Under a mower's emergency stop button, one piece has to hold the switch and steady the button's pin. Datum: the pin's axis and the faces of two screw bosses, 22 mm to each side of it, from which your piece hangs by 2.9 × 9.5 screws.

- Pin: 5 mm in diameter, ending 32 mm below the datum and moving 3 mm down. Its upper bearing reaches from 4 to 17.6 mm above the datum.
- A 15 mm washer on the pin, underside 3 mm above the datum, presses the switch.
- Switch: 18.5 × 5.3 × 7 mm, 6 mm behind the pin, with two 3.3 mm holes 13 mm apart, 4.5 mm below the datum; 2.9 × 13 screws from the front.
- A circuit board lies 38 mm below.

Someone may hit the button with 50 N, 28 mm off the axis. It must never jam. Dry inside; 20,000 a year.

An off-centre blow of 50 × 28 = 1400 N mm tilts the pin. In the upper bearing alone, 13.6 mm long, that makes a couple of about 100 N, and the pin could lock. So I put a second bearing as low as the pin reaches. Over about 49 mm the side force falls to 29 N, or about 1 MPa on a bush 5 mm long.

The holder is therefore a stirrup: a flange on the two bosses, side walls and back going down, and a floor with the bush. A cone at the bush's mouth lets the pin find it during assembly. Acetal slides well against steel without grease.

The switch lies in a shallow seat in the back wall, with two posts behind it, 9 mm deep, for its screws. The front is open, so the switch and a screwdriver get in. The screw holes run right through the posts, so a slide in the mould can form them from behind.

The part in FreeCAD (millimetres):

```python
"""Switch holder. A stirrup that is open at the front: the switch is screwed to its back, and its floor is the lower bearing of the stop pin.

The bosses' faces lie at z = 190, and the pin's axis at x = 0, y = -4; y points to the rear."""

import math
import FreeCAD as App
import Part
from FreeCAD import Vector

WALL = 2.5  # thickness
DRAFT = 1  # degrees, on walls
RIB_DRAFT = 0.6  # on ribs, bosses and bores
SHUT_OFF = 3  # on edges along which the halves of a mould shut on each other
CORNER_R = WALL / 2
SMALL_PILOT, SMALL_CLEAR, SMALL_BOSS = 2.3, 3.3, 6.2  # for 2.9 thread-forming screws
STOP_Y = -4  # of the stop button's pin
STOP_PIN, STOP_PIN_Z = (6, 5), (158, 222.5)  # diameters above and below its shoulder; foot and top
STOP_SLEEVE = (194, 209.6)  # foot and top of the pin's upper bearing, whose top 2 are room for an O-ring; with the holder's floor it guides the pin over 49
HOLDER_Z = 190
HOLDER_SCREW_X = 22
HOLDER_BUSH = 5  # length of the pin's lower bearing
SWITCH_OFF, SWITCH_GAP = 6, 0.5  # of its plunger behind the pin, and under the pin's washer: it opens after 1.3 of the button's 3
SWITCH_CASE = (18.5, 5.3, 7)  # length, thickness, height
SWITCH_PITCH = 13
SWITCH_PLUNGER = (1.8, 3.5)
WASHER_5 = (5.3, 15, 1)


def slope(degrees):
    return math.tan(math.radians(degrees))


def oblong(x0, x1, y0, y1, z, r=0):
    """The wire of a level rectangle, with its corners rounded by r."""
    if not r:
        return Part.makePolygon([Vector(x1, y0, z), Vector(x1, y1, z), Vector(x0, y1, z), Vector(x0, y0, z), Vector(x1, y0, z)])
    centres = [(x1 - r, y0 + r, 270), (x1 - r, y1 - r, 0), (x0 + r, y1 - r, 90), (x0 + r, y0 + r, 180)]
    arcs = [Part.makeCircle(r, Vector(x, y, z), Vector(0, 0, 1), a, a + 90) for x, y, a in centres]
    edges = []
    for arc, after in zip(arcs, arcs[1:] + arcs[:1]):
        edges.append(arc)
        edges.append(Part.makeLine(arc.valueAt(arc.LastParameter), after.valueAt(after.FirstParameter)))
    return Part.Wire(edges)


def prism(x0, x1, y0, y1, r, z0, z1, draft=DRAFT):
    """An oblong that holds at z0 and narrows toward z1."""
    inset = abs(z1 - z0) * slope(draft)
    top = oblong(x0 + inset, x1 - inset, y0 + inset, y1 - inset, z1, r - inset if r else 0)
    return Part.makeLoft([oblong(x0, x1, y0, y1, z0, r), top], True, True)


def pin(d, z0, z1, x=0, y=0, draft=RIB_DRAFT):
    """A round boss or bore that has its diameter at z0 and narrows toward z1."""
    height = abs(z1 - z0)
    return Part.makeCone(d / 2, d / 2 - height * slope(draft), height, Vector(x, y, z0), Vector(0, 0, z1 - z0))


def at_height(edges, z):
    """Those of the edges that lie level at the height."""
    return [e for e in edges if all(abs(v.Z - z) < 0.01 for v in e.Vertexes)]


STOP_UNDER = STOP_SLEEVE[0] - WASHER_5[2]  # of the washer that stops the button's rise and presses the switch
HOLDER_HALF, HOLDER_FRONT, HOLDER_FACE, HOLDER_POST = HOLDER_SCREW_X + 5, STOP_Y - 7, STOP_Y + SWITCH_OFF + SWITCH_CASE[1] / 2, 9
HOLDER_ROOM = SWITCH_CASE[0] / 2 + 1.5  # half the width between its sides
SWITCH_Z = STOP_UNDER - SWITCH_GAP - SWITCH_PLUNGER[1] - SWITCH_CASE[2] / 2
SWITCH_HOLES = [side * SWITCH_PITCH / 2 for side in (1, -1)]


def holder_seat():
    """What the switch and its screws take from the holder's back."""
    half = SWITCH_CASE[0] / 2 + 0.4
    z = SWITCH_Z - SWITCH_CASE[2] / 2 - 0.5
    pilots = [Part.makeCylinder(SMALL_PILOT / 2, HOLDER_POST, Vector(x, HOLDER_FACE, SWITCH_Z), Vector(0, 1, 0)) for x in SWITCH_HOLES]
    return Part.makeBox(2 * half, 1, HOLDER_Z - z, Vector(-half, HOLDER_FACE - 1, z)).multiFuse(pilots)


def holder_front():
    """All that lies ahead of the holder's open side."""
    foot = STOP_PIN_Z[0]
    profile = [(HOLDER_FRONT - 10, foot), (HOLDER_FRONT + (HOLDER_Z - foot) * slope(SHUT_OFF), foot), (HOLDER_FRONT, HOLDER_Z), (HOLDER_FRONT - 10, HOLDER_Z)]
    points = [Vector(-HOLDER_HALF - 10, y, z) for y, z in profile]
    return Part.Face(Part.makePolygon(points + points[:1])).extrude(Vector(2 * HOLDER_HALF + 20, 0, 0))


under, foot, side = HOLDER_Z - WALL, STOP_PIN_Z[0], HOLDER_ROOM + WALL

plate = prism(-HOLDER_HALF, HOLDER_HALF, HOLDER_FRONT - 1, HOLDER_FACE + HOLDER_POST + 1.5, 4, HOLDER_Z, under)
stirrup = prism(-side, side, HOLDER_FRONT - 5, HOLDER_FACE + WALL, 2 + WALL, HOLDER_Z, foot, RIB_DRAFT)
holder = plate.fuse(stirrup).removeSplitter().cut(holder_front()).removeSplitter()

# inside corners between the stirrup and the plate's underside
inside = [e for e in at_height(holder.Edges, under)
          if abs(e.CenterOfMass.x) < side and e.CenterOfMass.y < HOLDER_FACE + WALL]
holder = holder.makeFillet(CORNER_R, inside)

thick = SMALL_BOSS - 0.6
ribs = [prism(x - thick / 2, x + thick / 2, HOLDER_FACE, HOLDER_FACE + HOLDER_POST, 0, under + 1, SWITCH_Z - 2.8, RIB_DRAFT) for x in SWITCH_HOLES]
holder = holder.multiFuse(ribs).removeSplitter()

room = prism(-HOLDER_ROOM, HOLDER_ROOM, HOLDER_FRONT - 5, HOLDER_FACE - 0.05, 2, HOLDER_Z, foot + WALL, RIB_DRAFT)
room = room.makeFillet(CORNER_R, at_height(room.Edges, foot + WALL))
holder = holder.cut(room).cut(holder_seat())

holder = holder.fuse(pin(STOP_PIN[1] + 5, foot + 1, foot + HOLDER_BUSH, 0, STOP_Y)).removeSplitter()
holder = holder.cut(pin(STOP_PIN[1] + 0.2, foot, foot + HOLDER_BUSH, 0, STOP_Y, -RIB_DRAFT))
holder = holder.cut(pin(STOP_PIN[1] + 1.6, foot + HOLDER_BUSH, foot + HOLDER_BUSH - 1, 0, STOP_Y, 45))
for x in (HOLDER_SCREW_X, -HOLDER_SCREW_X):
    holder = holder.cut(Part.makeCylinder(SMALL_CLEAR / 2, WALL, Vector(x, STOP_Y, under)))

result = holder.removeSplitter()
Part.show(result)
```
